A temperature probe has to hang in a bath of molten zinc at 424 °C, held from the rim of an iron pot. The bath is 205 mm wide, and the rim has an M6 thread 118 mm to each side of the centreline, on a line 25 mm ahead of the bath's rear end; the probe weighs 250 g, screws in with a G1/4 thread and hangs on the same line, 60 mm left of centre. A loose lid ends 27 mm ahead of that line and is lifted off for charging and skimming, so the holder should also cover the bath behind it; 20 a year are needed.

A flat strip across the bath does both jobs: it holds the probe and covers the bath behind the lid. It is 50 mm wide, so it reaches back to the end of the bath and stops 2 mm short of the lid, which lifts off freely.

The probe weighs only 250 g, so its thread sets the thickness. G1/4 has a pitch of 1.337 mm, and 4 mm of plate gives three turns.

Paint or zinc plating wouldn't last over the bath, so I use bare stainless 304. It expands more than iron: over the 236 mm between the screws, 236 x 6e-6 x 350 K = 0.5 mm. The 6.6 mm holes give each M6 screw 0.3 mm to either side, which takes that up.

The strip is 260 mm long, laser-cut and tapped, with no bends.

The model, in OpenSCAD:

```openscad
// Probe bridge.

$fn = 96;

eps = 0.01;

CLEAR_6 = 6.6;  // clearance hole for M6
G14 = 13.16;

POT_PROBE_X = -60;

length = 260;
width = 50;
thickness = 4;
corner_radius = 4;
hole_x = 118;

module block(x, y, z, radius) {
    linear_extrude(z)
        offset(r = radius)
            square([x - 2 * radius, y - 2 * radius], center = true);
}

module drill(d, x, depth) {
    translate([x, 0, -eps])
        cylinder(d = d, h = depth + 2 * eps);
}

module probe_bridge() {
    difference() {
        block(length, width, thickness, corner_radius);
        for (x = [-hole_x, hole_x])
            drill(CLEAR_6, x, thickness);
        drill(G14, POT_PROBE_X, thickness);
    }
}

probe_bridge();
```
